This cover closes the front of a trainer's upright where the two swinging levers pivot. Origin: where the pivot's axis crosses the upright's centreline; x across, y up the upright, z forward.

The upright is a flat-oval tube, 100 mm deep in z and 50 mm wide, with fully rounded front and back. It has 3.4 mm pilot holes in its front at y = -8 and y = 18, for 4.2 mm tapping screws. A 30 mm pivot tube crosses it and ends at x = 122 on each side, with bushings beyond. The levers' own covers start at x = 128, where they are 104 mm across, and swing through 34 degrees. A rear half meets yours at z = 0. Handlebars leave the upright 214 mm above the pivot.

It will be knocked, wiped and sweated on. Yearly need: 20,000.

Between the upright and each lever there is a bare stretch of pivot tube. The cover bridges it with a half cone on each side, 58 mm in radius at the body and 52 mm at its tip. The tip matches the lever's cover and stops at x = 126, 2 mm short of it, so nothing rubs as the levers swing.

The body between the cones is 132 mm wide, runs from 64 mm below the pivot to 74 mm above, and stands 63 mm forward. Its upper and lower front edges are rounded by 52 mm, so a hand or a cloth that reaches over the machine's front meets no corner there. The user's knees are behind the upright, on the rear half's side.

It is moulded in ABS with 2.5 mm walls. Everything opens toward the flat seam at z = 0, so no slides are needed. Notches fit the upright with 0.5 mm of play. Two wells, 10 mm wide, sink the screw heads, and their floors rest on the upright's front, so tightening doesn't dent the shell.

The model, in FreeCAD:

```python
"""Front upright cover."""

import FreeCAD as App
import Part
from FreeCAD import Vector
from math import hypot, radians, tan

WALL = 2.5
SCREW_HOLE = 4.5
OVAL = (100, 50)
UPRIGHT_COVER, UPRIGHT_COVER_DEPTH, UPRIGHT_COVER_CONE = (66, -64, 74), (63, 52), (58, 52, 126)
UPRIGHT_COVER_SCREWS = (-8, 18)


def rod(d, start, end, draft=0):
    """A cylinder along z at each screw, d across at start, widening toward end by draft."""
    height = end - start
    places = [Vector(0, y, start) for y in UPRIGHT_COVER_SCREWS]
    if draft:
        return [Part.makeCone(d / 2, d / 2 + height * tan(radians(draft)), height, p) for p in places]
    return [Part.makeCylinder(d / 2, height, p) for p in places]


def well(cover, floor, mouth, wall=WALL, d=10):
    """A sunk seat for a screw head, from the outer face at mouth."""
    return (
        cover.fuse(rod(d + 2 * wall, floor, mouth - wall / 2, draft=1))
        .cut(rod(d, floor + wall, mouth + 3, draft=1))
        .cut(rod(SCREW_HOLE, floor - 1, floor + wall + 1))
    )


def polygon_face(points):
    return Part.Face(Part.makePolygon(points + points[:1]))


def upright_cover_body(wall=0):
    """x across, y up the upright, z away from the seam."""
    (width, low, high), (depth, r), (root, tip, end) = UPRIGHT_COVER, UPRIGHT_COVER_DEPTH, UPRIGHT_COVER_CONE
    slope = 1.5 / (depth + 5)
    side = wall * hypot(1, slope)
    top = depth - wall
    lean = (top + 5) * slope

    half = width - wall
    half_top = half - 101 * tan(radians(1))
    drafted = polygon_face([
        Vector(-half, -200, -1),
        Vector(-half_top, -200, 100),
        Vector(half_top, -200, 100),
        Vector(half, -200, -1),
    ]).extrude(Vector(0, 400, 0))

    cone = polygon_face([
        Vector(-end - wall, 0, 0),
        Vector(-end - wall, 0, wall - tip),
        Vector(10 - width, 0, wall - root),
        Vector(width - 10, 0, wall - root),
        Vector(end + wall, 0, wall - tip),
        Vector(end + wall, 0, 0),
    ]).revolve(Vector(0, 0, 0), Vector(1, 0, 0), 360)

    x = -width - 5
    body = polygon_face([
        Vector(x, low + side, -5),
        Vector(x, high - side, -5),
        Vector(x, high - side - lean, top),
        Vector(x, low + side + lean, top),
    ]).extrude(Vector(2 * (width + 5), 0, 0))

    # the two long top edges
    long_edges = [
        e for e in body.Edges
        if abs(e.CenterOfMass.x) < 1 and e.CenterOfMass.z > top - 0.01
    ]
    body = body.makeFillet(r - wall, long_edges).common(drafted)

    # the outline of both end faces, except along the bottom
    end_edges = [
        e for e in body.Edges
        if abs(e.CenterOfMass.x) > 1 and e.CenterOfMass.z > 0
    ]
    return body.makeFillet(7 - wall, end_edges).fuse(cone)


def oval_notch():
    r = (OVAL[1] + 1) / 2
    z = (OVAL[0] - OVAL[1]) / 2
    arch = Part.Arc(Vector(-r, 100, z), Vector(0, 100, z + r), Vector(r, 100, z)).toShape()
    legs = Part.makePolygon([
        Vector(r, 100, z),
        Vector(r, 100, -z),
        Vector(-r, 100, -z),
        Vector(-r, 100, z),
    ])
    return Part.Face(Part.Wire([arch] + legs.Edges)).extrude(Vector(0, -200, 0))


above_seam = Part.makeBox(300, 300, 100, Vector(-150, -150, 0))

cover = (
    upright_cover_body()
    .common(above_seam)
    .cut(upright_cover_body(WALL))
    .cut(oval_notch())
)
cover = well(cover, OVAL[0] / 2, UPRIGHT_COVER_DEPTH[0])

result = cover.removeSplitter()
Part.show(result)
```
